A spray gun on a robot arm is guarded by a ball-shaped cage of aluminium rod, and at each of the ball's two poles something must gather the rods and join them to the gun's bracket; 150 are needed a year. From the ball's centre, four 12 mm rods bent to a 96 mm radius end 12° short of the pole, cut square to their own length and set 33° to either side of one plane, and the bracket's arm, 16 × 6 mm, ends square to the axis at 83 mm, with the middle of its thickness 7 mm to one side of the axis. The cage is put together in a jig with a 12 mm pin at each pole, takes knocks of about 150 N, and is wiped clean of compound every day.

Rods cut square at 12° from the pole end on a cone whose point is the ball's centre. If the hub has that same cone, every rod meets it squarely and can be welded without fitting. So the hub is turned from 6061, which welds to the rods.

The cone runs from 88 to 100 mm from the centre, just the length that a 12 mm rod end covers, and grows from 37 to 43 mm across. There the rods in a pair stand about 22 mm apart from middle to middle, and as each end is turned 33°, about 12 mm is left between them for the weld.

Inside the cone a boss of 34 mm diameter, 5 mm long, gives the bracket's arm a flat face. A 12 mm bore right through takes the jig's pin. The arm stands 4 to 10 mm from the axis, so it covers only 2 mm of the bore's edge. Its outer corners lie 13 mm from the axis, which leaves about 4 mm of the boss beyond them, and it is welded to the boss along its outer side and both ends. The outer edge is chamfered, and the hub is polished with the welded cage.

The model, in FreeCAD:

```python
"""Cage hub."""

import math
import FreeCAD as App
import Part
from FreeCAD import Vector

HUB_ANGLE, HUB_IN, HUB_BOSS, HUB_OUT, HUB_BORE = 12, 83, (34, 5), 103, 12


def tan(degrees):
    return math.tan(math.radians(degrees))


def outline(points):
    """A closed outline of (radius, z). A third number breaks that corner: a chamfer of that size."""
    corners = []
    for i, p in enumerate(points):
        corner = Vector(p[0], 0, p[1])
        if len(p) > 2:
            for q in (points[i - 1], points[(i + 1) % len(points)]):
                along = (Vector(q[0], 0, q[1]) - corner).normalize()
                corners.append(corner + along * p[2])
        else:
            corners.append(corner)
    return Part.Face(Part.makePolygon(corners + corners[:1]))


def spin(profile):
    """Revolves a half section of (radius, z) about z."""
    return outline(profile).revolve(Vector(0, 0, 0), Vector(0, 0, 1), 360)


HUB_CONE = [(z * tan(HUB_ANGLE), z) for z in (HUB_IN + HUB_BOSS[1], HUB_OUT - 3)]  # square to the rods, touching each end along a line down its middle
HUB_PROFILE = [(HUB_BORE / 2, HUB_IN, 0.5), (HUB_BOSS[0] / 2, HUB_IN, 0.5), (HUB_BOSS[0] / 2, HUB_CONE[0][1]), *HUB_CONE, (HUB_CONE[1][0], HUB_OUT, 1.5), (HUB_BORE / 2, HUB_OUT, 0.5)]

hub = spin(HUB_PROFILE)

result = hub
Part.show(result)
```
